A hydraulic ram lifts a hoist's boom through a bolt across the boom. Thickening pieces inside the boom spread that force; design one.

Interfaces, from the bolt's centre:
- bolt shank 23 mm, lying across the boom
- boom side plate, 6 mm thick, flat against the piece's outer face; its lower edge is 25 mm below
- boom floor, underside 25.4 mm above
- a belly plate that butts against the piece 55 mm in front
- the ram's rod, 40 mm wide, central between the side plates, which are 82 mm apart

The ram pushes up with 109 kN at worst, when its overload valve opens (60 MPa on a 48 mm bore), half on each side. The piece goes in from below. The bolt must turn freely in both sides. Quantity: 4,000 a year, two per boom.

The 6 mm side plates alone would bear 109,000 / (2 x 6 x 23) = 395 MPa, which is above the yield stress of S355, 355 MPa. With a 20 mm lug behind each, bearing falls to 91 MPa. Two 20 mm lugs also leave 42 mm between them for the 40 mm rod, so the bolt is supported right beside it and bends less.

The lug fills the height from the boom's lower edge to its floor, 50.4 mm, and the upward push goes straight into the floor. It is 265 mm long, to spread the force along the side plate. The rear 70 mm tapers to 8 mm high, so the stiffness doesn't end in a step.

It is laser cut from S355. The 23.5 mm hole is drilled after welding, in line through both lugs and sides.

The part in OpenSCAD (millimetres):

```openscad
// Ram lug. The origin is the boom's pivot, 420 mm behind the bolt's centre and 25 mm above it; -Y is forward.

$fn = 96;

PLATE = 6;
HOLE_22 = 23.5;
ARM = 420;
ARM_DROP = 25;
LUG_T = 20;
LUG_FROM = 280;
KEEL = 50;
BELLY_FROM = 475;
LUG_TAPER = 70;
EXT = 76.2;
EXT_UP = 45;
FLOOR_UP = EXT_UP - EXT / 2 - 0.5 - PLATE;

tail = LUG_TAPER - LUG_FROM;

rotate([90, 0, 90])
    linear_extrude(height = LUG_T, center = true)
        difference() {
            polygon([
                [tail, FLOOR_UP],
                [-BELLY_FROM, FLOOR_UP],
                [-BELLY_FROM, -KEEL],
                [-LUG_FROM, -KEEL],
                [tail, FLOOR_UP - 8],
            ]);
            translate([-ARM, -ARM_DROP])
                circle(d = HOLE_22);
        }
```
